A drone's boom hangs below its wing. This piece fills the gap between them, smooths the air and holds an electrical socket. Datum in mm: on the boom's axis under the wing's leading edge, y aft, z up.
- The boom is an upright oval, 44 wide and 62 high, with round crowns of 22 radius.
- The wing above is NACA 4412, chord 300, with its leading edge at z 65. It is thickened evenly, from nothing at the leading edge to 2 at the trailing edge.
- Two bolts at y 44 and y 184 clamp wing to boom through metal spacers, 16 across, which this piece locates. They carry the rotor loads.
- The socket is 46 long, 14 wide and 14 deep. It faces up at z 58.5, centred at y 138, and is pressed down each time the wing is plugged in. Its leads go down into the boom.
- It stands in a 100 km/h airstream, sun and rain.
- 120 a year.

The spacers carry the rotor loads, so this piece only has to be light, smooth and well fitted. Both its faces are curved, and it has pockets inside. At 120 a year, printing in PA12 powder gives that without a mould.

In plan it is 30 mm wide, with a round front and a tail drawn out to a thin edge. It is hollow, with walls of 1.3 mm. The underside is cut to the boom's oval and reaches down over the crown, which seats it sideways. The top follows the wing with 0.45 mm to spare, so the bolts clamp the spacers and don't squeeze the fairing.

Each spacer sits in a 16.2 mm bore with a sleeve of 1.9 mm round it, tied to both flanks by a 2 mm web. The socket drops into a pocket with 0.15 mm all round. It rests on a ledge 4 mm long at each end, which takes the push of the plug, and its leads pass between the ledges.

Rain driven through the 0.45 mm gap needs a way out, as the underside is glued to the boom. Shut in beside the socket, it would have to rise less than 5 mm to run down the lead hole into the boom. So each of the five hollows has a notch 5 mm wide in the foot of both flanks, at y 30, 80, 138, 173 and 210. The notches reach from the boom up to z 30, and are kept free of glue. The crown slopes outward there, so water runs straight out; a hole above the joint would hold a puddle behind its lip. Drops off the socket's pocket can still fall on the lead hole, so silicone fills that hole round the leads as the fairing is fitted.

The model, in CadQuery:

```python
"""Pylon. A fairing that carries the socket; the boom's bolts clamp through the two spacers bonded into it.
The solid's y runs from the drone's nose, so the brief's datum lies at y 556; its z is the brief's."""

import cadquery as cq

WING_Y, WING_Z = 556, 474
ROOT_CHORD = 300
WING_THICKNESS, WING_CAMBER = 0.12, 0.04  # NACA 4412
TRAILING_EDGE = 2  # its thickness
BOOM_Z = 409
BOOM_W = 44
BOOM_H = 62
BOOM_TOP = BOOM_Z + BOOM_H / 2
PYLON_START, PYLON_END, PYLON_W = 560, 836, 30
BOOM_BOLT_Y = (44, 184)
PLUG_Y = 138
PLUG_L = 46
PLUG_W = 14
PLUG_DEPTH = 14
PYLON_SPACER_D = 16
PYLON_WALL = 1.3
WEEP_Y, WEEP_W, WEEP_TOP = (30, 80, 138, 173, 210), 5, 30  # drain notches in the flanks' feet, a pair for each hollow


def foil_height(u, chord, side, thickness, camber):
    """The upper (side 1) or lower (-1) surface of a four-digit NACA section, u behind its leading edge."""
    t = min(max(u / chord, 0), 1)
    half = 5 * thickness * (0.2969 * t ** 0.5 - 0.126 * t - 0.3516 * t ** 2 + 0.2843 * t ** 3 - 0.1036 * t ** 4)
    middle = camber * ((0.8 * t - t * t) / 0.16 if t < 0.4 else (0.2 + 0.8 * t - t * t) / 0.36)
    return chord * (middle + side * half) + side * t * TRAILING_EDGE / 2


def foil_points(chord, side, thickness=WING_THICKNESS, camber=WING_CAMBER, count=18):
    """One surface from the leading edge to the trailing edge."""
    points = [(0, 0)]
    for k in range(1, count + 1):
        u = chord * (0.75 * (k / count) ** 2 + 0.25 * (k / count) ** 3)
        points.append((u, foil_height(u, chord, side, thickness, camber)))
    return points


def foil_tangents(points, side):
    (u0, v0), (u1, v1) = points[-2:]
    return [(0, side * abs(points[1][1])), (1.06 * (u1 - u0), 1.06 * (v1 - v0))]


BOOM_SOCKET_Z = -6.5
WING_BOLT_Y = [WING_Y + y for y in BOOM_BOLT_Y]


def pylon_plan(wall=0):
    half, start, end = PYLON_W / 2 - wall, PYLON_START + wall, PYLON_END - 2 * wall
    return (
        cq.Workplane("XY", origin=(0, 0, BOOM_H / 2 - 9))
        .moveTo(0, start)
        .bezier([(0.8 * half, start), (half, start + 12), (half, PYLON_START + 34)], includeCurrent=True)
        .lineTo(half, PYLON_END - 80)
        .bezier(
            [(half, PYLON_END - 45), (PYLON_W / 4 - wall, PYLON_END - 20), (1.5 - wall / 2, end)],
            includeCurrent=True,
        )
        .lineTo(0, end)
        .mirrorY()
    )


high, plug_y = WING_Z - BOOM_TOP + 10, WING_Y + PLUG_Y
ledge = WING_Z + BOOM_SOCKET_Z - PLUG_DEPTH - BOOM_Z
bolts = [(0, y) for y in WING_BOLT_Y]
ribs = bolts + [(0, plug_y - PLUG_L / 2 - 1.15), (0, plug_y + PLUG_L / 2 + 1.15)]

room = (
    pylon_plan(PYLON_WALL)
    .extrude(high)
    .cut(cq.Workplane("XY").pushPoints(bolts).circle(PYLON_SPACER_D / 2 + 2).extrude(80))
    .cut(cq.Workplane("XY").pushPoints(ribs).rect(PYLON_W, 2).extrude(80))
    .cut(
        cq.Workplane("XY", origin=(0, plug_y, ledge - 3))
        .rect(PLUG_W + 3.6, PLUG_L + 2)
        .extrude(80 - (ledge - 3))
    )
)

boom = cq.Workplane("XZ", origin=(0, PYLON_START - 5, 0)).slot2D(BOOM_H, BOOM_W, 90).extrude(-300)

upper, lower = foil_points(ROOT_CHORD, 1), foil_points(ROOT_CHORD, -1)
wing = (
    cq.Workplane("YZ", origin=(-PYLON_W, WING_Y, WING_Z - BOOM_Z - 0.45))
    .spline(upper, tangents=foil_tangents(upper, 1), parameters=list(range(len(upper))), scale=False)
    .lineTo(*lower[-1])
    .spline(lower, tangents=foil_tangents(lower, -1), parameters=list(range(len(lower))), scale=False)
    .wire()
    .extrude(2 * PYLON_W)
)

# open down to the boom, so that no lip holds water back
weeps = (
    cq.Workplane("XY")
    .pushPoints([(0, WING_Y + y) for y in WEEP_Y])
    .rect(2 * PYLON_W, WEEP_W)
    .extrude(WEEP_TOP)
)

pylon = (
    pylon_plan()
    .extrude(high)
    .cut(room)
    .cut(boom)
    .cut(wing)
    .cut(weeps)
    .cut(cq.Workplane("XY").pushPoints(bolts).circle(PYLON_SPACER_D / 2 + 0.1).extrude(80))
)
for bottom, short in ((ledge, 0), (ledge - 4, 4)):
    pylon = pylon.cut(
        cq.Workplane("XY", origin=(0, plug_y, bottom))
        .rect(PLUG_W + 0.3, PLUG_L + 0.3 - 2 * short)
        .extrude(80 - bottom)
    )

result = pylon
```
